Visitors should be able to look at the electronics in the rear half of our walking robot. This cover lies over them, flush with the hull.

y counts from the middle of the hull toward the tail, x from the centre plane to the robot's left.

- Opening: walls at x = ±31, front edge y = 2, rear edge y = 175.5.
- Supports are 3 mm below the hull's top. Four have M2.5 threads: x = −26 at y = 11.5 and 122, x = 26 at y = 23.5 and 134.
- Two pillars at x = ±18.5, y = 77.5 carry a cable clamp that stands on the cover. Its 4 mm shoulder screws pass through.
- An 8 mm supply cable rises at x = 0, y = 63.5. The cover must come off sideways, to the right, without unplugging it.

The clamp presses down with about 40 N. The cable's pull goes into the pillars and must not lift the cover. Ten are needed each year.

It has to be transparent and 3 mm thick to lie flush, so I take smoked acrylic sheet. The part is flat and is finished by the laser alone, with no tool to pay for.

The outline is 61.6 × 173.1 mm and leaves 0.2 mm at each edge. A 9 mm slot runs from the cable's axis out through the left edge. With the clamp raised, the cover slides off to the right while the cable stays plugged in. The slot ends in a full radius, and its mouth has 1 mm rounds, because acrylic cracks from sharp corners.

The holes for the shoulder screws are 4.5 mm. That leaves 0.25 mm round each shoulder, so a pull on the cable goes to the pillars and doesn't lift the cover, though a tilting clamp can still press on it. The four fixing holes are 2.9 mm for M2.5. Those screws go in lightly and without thread locker, which attacks acrylic.

CAD program (CadQuery, mm):

```python
"""Rear cover."""

import cadquery as cq

PANEL = 1.5
CLEAR = {1.6: 1.8, 2: 2.4, 2.5: 2.9, 3: 3.4}  # clearance holes
HALF_W, HALF_L, DECK_LINE = 32.5, 184.5, 2  # over the walls, over the ends, top of walls and covers
INNER_W = HALF_W - PANEL
COVER_SCREW_Y = (17.5, 128)
COVER_JOINT, REAR_LIP = 2, 9
COVER_T = 3
CLEAT_STAGGER, CLEAT_SCREW_X = 6, 26
TETHER_Y = 63.5
TETHER_D = 8
CLAMP_FIXING = (18.5, 14)
SHOULDER_HOLE = 4.5
TETHER_SLOT = TETHER_D + 1
SIDES = (-1, 1)

PILLARS = [(s * CLAMP_FIXING[0], TETHER_Y + CLAMP_FIXING[1]) for s in SIDES]
CLEAT_SCREWS = [(s * CLEAT_SCREW_X, y + s * CLEAT_STAGGER) for s in SIDES for y in COVER_SCREW_Y]

cover = (
    cq.Workplane("XY", origin=(0, COVER_JOINT + 0.2, DECK_LINE - COVER_T))
    .box(2 * (INNER_W - 0.2), HALF_L - REAR_LIP - COVER_JOINT - 0.4, COVER_T, centered=(True, False, False))
    .edges("|Z")
    .fillet(1)
    .faces(">Z")
    .workplane(origin=(0, 0, DECK_LINE))
    .pushPoints(CLEAT_SCREWS)
    .hole(CLEAR[2.5])
    .pushPoints(PILLARS)
    .hole(SHOULDER_HOLE)
    .pushPoints([(HALF_W, TETHER_Y)])
    .slot2D(2 * HALF_W + TETHER_SLOT, TETHER_SLOT)
    .cutThruAll()
)

# corners at the mouth of the tether slot
cover = (
    cover.edges("|Z")
    .edges(
        cq.selectors.BoxSelector(
            (INNER_W - 1, TETHER_Y - TETHER_SLOT, DECK_LINE - COVER_T),
            (INNER_W, TETHER_Y + TETHER_SLOT, DECK_LINE),
        )
    )
    .fillet(1)
)

result = cover
```
